The upper front of an exoskeleton's back unit needs a cover for its left half. Positions are outward from the middle, height above the floor, and ahead of or behind the frame's front face.
- Frame: an aluminium plate, 166 mm out at the edge and 1,446 high. M4 threads lie 152 out, at 1,236 and 1,422.
- The wearer's back plate floats on a force sensor, with its front 29 mm ahead. Its edge runs from 119 out at 1,206 to 105 at 1,390, and its top is at 1,424. Nothing may touch it.
- A lifting-eye plate on the frame's top reaches 42 out and 9 ahead.
- Other covers meet this one 31 mm behind, at height 1,205, and in the middle. The shoulder's cover stands beside it from 189 out, between heights 1,272 and 1,416.
- No load but knocks.
- Five suits are built a year; it must come off from the front.

The floating plate shapes this cover. Its force reading is worthless if the cover rubs, so the front has an opening that follows the plate's edge with 3 mm or more of air all round.

The front lies level with the plate, 29 mm ahead of the frame. Outside the opening the surface slopes back over 20 mm to the sides, which run rearward to the seam with half a millimetre of gap. The cover reaches 188 mm out, past the frame's edge and 1 mm short of the shoulder's cover, and rises to a peak at 1,542. Near the middle, the top is cut away from 11 mm ahead of the frame to the rear: its wall would otherwise run into the frame's top edge. The cut also leaves more room round the eye plate.

For five a year I print it in PETG with 3 mm walls, then fill and paint it. It is open at the rear, so the front face can lie on the printer's bed. Two 14 mm posts stand on the frame and take M4 screws through deep counterbores, so it lifts straight off forward.

CAD program (FreeCAD, mm):

```python
"""Left collar shell. x is outward from the middle, z is the height above the floor, and y runs rearward, with the frame's front face (SPINE_FRONT) at 137."""

import FreeCAD as App
import Part
from FreeCAD import Vector
from math import acos, hypot, sin, tan

Y = Vector(0, 1, 0)
CLEARANCE = {3: 3.4, 4: 4.5, 5: 5.5, 6: 6.6, 8: 9}
CAP_HEAD = {3: (5.5, 2.5), 4: (7, 3), 5: (8.5, 4), 6: (10, 5), 8: (13, 6)}  # ISO 4762: head, key
WALL = 3
POST_D = 14
POST_FLOOR = 4
SCREW_D = 4

SPINE_FRONT = 137
SEAM_Y = 168
FRONT_Y = 108
WAIST_Z = 1205
COLLAR_OUTLINE = [(-30, 1170, 4), (186, 1170, 4), (188, 1400, 200), (166, 1496, 60), (128, 1544, 6), (48, 1492, 6), (45, 1444, 4), (-30, 1444, 4)]
COLLAR_FACE = [(-30, 1170, 4), (166, 1170, 4), (170, 1400, 200), (156, 1494, 50), (127, 1528, 6), (49, 1490, 6), (47, 1441, 4), (-30, 1441, 4)]
COLLAR_OPENING = [(-40, 1150), (125, 1150), (123, 1230, 100), (108, 1392, 40), (74, 1428, 20), (-40, 1428)]
COLLAR_SCREWS = [Vector(152, SPINE_FRONT, 1236), Vector(152, SPINE_FRONT, 1422)]


def closed(arcs):
    """A wire along a row of corners (start, middle, end) that straight lines join."""
    edges = []
    for (start, middle, end), following in zip(arcs, arcs[1:] + arcs[:1]):
        if (end - start).Length > 1e-6:
            edges.append(Part.Arc(start, middle, end).toShape())
        if (following[0] - end).Length > 1e-6:
            edges.append(Part.LineSegment(end, following[0]).toShape())
    return Part.Wire(edges)


def outline(corners, y):
    """A polygon at y through (x, z) or, with a rounded corner, (x, z, radius)."""
    points, arcs = [Vector(c[0], y, c[1]) for c in corners], []
    for k, corner in enumerate(corners):
        here, radius = points[k], corner[2] if len(corner) > 2 else 0
        back = (points[k - 1] - here).normalize()
        on = (points[(k + 1) % len(points)] - here).normalize()
        half = acos(max(-1, back.dot(on))) / 2
        middle = here + (back + on).normalize() * (radius / sin(half) - radius) if radius else here
        arcs.append((here + back * (radius / tan(half)), middle, here + on * (radius / tan(half))))
    return closed(arcs)


def drawn_in(corners, by):
    """An anticlockwise outline with each edge moved inward by its own amount."""
    points, result = [Vector(c[0], c[1], 0) for c in corners], []
    ways = [(b - a).normalize() for a, b in zip(points, points[1:] + points[:1])]
    for k, corner in enumerate(corners):
        turn = ways[k - 1].cross(ways[k]).z
        here = points[k] + (ways[k] * by[k - 1] - ways[k - 1] * by[k]) * (1 / turn)
        result.append((here.x, here.y, max(corner[2] - min(by[k - 1], by[k]) * (1 if turn > 0 else -1), 1)))
    return result


def room(rows):
    """The rows of the room inside a shell that has a wall at its first end and is open at its last."""
    inner = []
    for k, (level, corners) in enumerate(rows):
        walls = []
        for i, (a, b) in enumerate(zip(corners, corners[1:] + corners[:1])):
            normal = Vector(b[1] - a[1], a[0] - b[0], 0).normalize()
            slopes = []
            for n in (k - 1, k + 1):
                if 0 <= n < len(rows):
                    other = rows[n][1][i]
                    slopes.append(Vector(other[0] - a[0], other[1] - a[1], 0).dot(normal) / (rows[n][0] - level))
            walls.append(WALL * hypot(1, max(map(abs, slopes))))
        inner.append((level, drawn_in(corners, walls)))
    for end, beside, inward in ((0, 1, WALL), (-1, -2, -1)):
        (level, corners), (other, others) = inner[end], inner[beside]
        t = inward / abs(other - level)
        inner[end] = (level + t * (other - level), [tuple(p + t * (q - p) for p, q in zip(a, b)) for a, b in zip(corners, others)])
    return inner


def skin(rows):
    """A solid lofted through rows of (level, corners)."""
    return Part.makeLoft([outline(corners, level) for level, corners in rows], True, True)


def posts(part, screws):
    """Screw posts from the frame out into a shell's wall, counterbored from outside."""
    for at in screws:
        post = Part.makeCylinder(POST_D / 2, SPINE_FRONT - FRONT_Y - WALL / 2, at, -Y)
        part = part.fuse(post).removeSplitter()
        clearance = Part.makeCylinder(CLEARANCE[SCREW_D] / 2, POST_FLOOR + 1, at, -Y)
        counterbore = Part.makeCylinder((CAP_HEAD[SCREW_D][0] + 1) / 2, SPINE_FRONT - POST_FLOOR - FRONT_Y + 1, at - Y * POST_FLOOR, -Y)
        part = part.cut(clearance.fuse(counterbore))
    return part


def make_left_collar_shell():
    rows = [(FRONT_Y, COLLAR_FACE), (FRONT_Y + 20, COLLAR_OUTLINE), (SEAM_Y - 0.5, COLLAR_OUTLINE)]
    depth = SEAM_Y - FRONT_Y + 1
    part = skin(rows).cut(skin(room(rows)))
    part = part.common(Part.makeBox(200 - 0.3, depth, 1560 - WAIST_Z, Vector(0.3, FRONT_Y - 1, WAIST_Z)))
    part = part.cut(Part.Face(outline(COLLAR_OPENING, FRONT_Y - 1)).extrude(Y * depth))
    part = part.cut(Part.makeBox(51, SEAM_Y - 126, 50, Vector(-1, 126, 1420)))  # room for the frame's top edge and the eye plate
    return posts(part, COLLAR_SCREWS)


result = make_left_collar_shell()
Part.show(result)
```
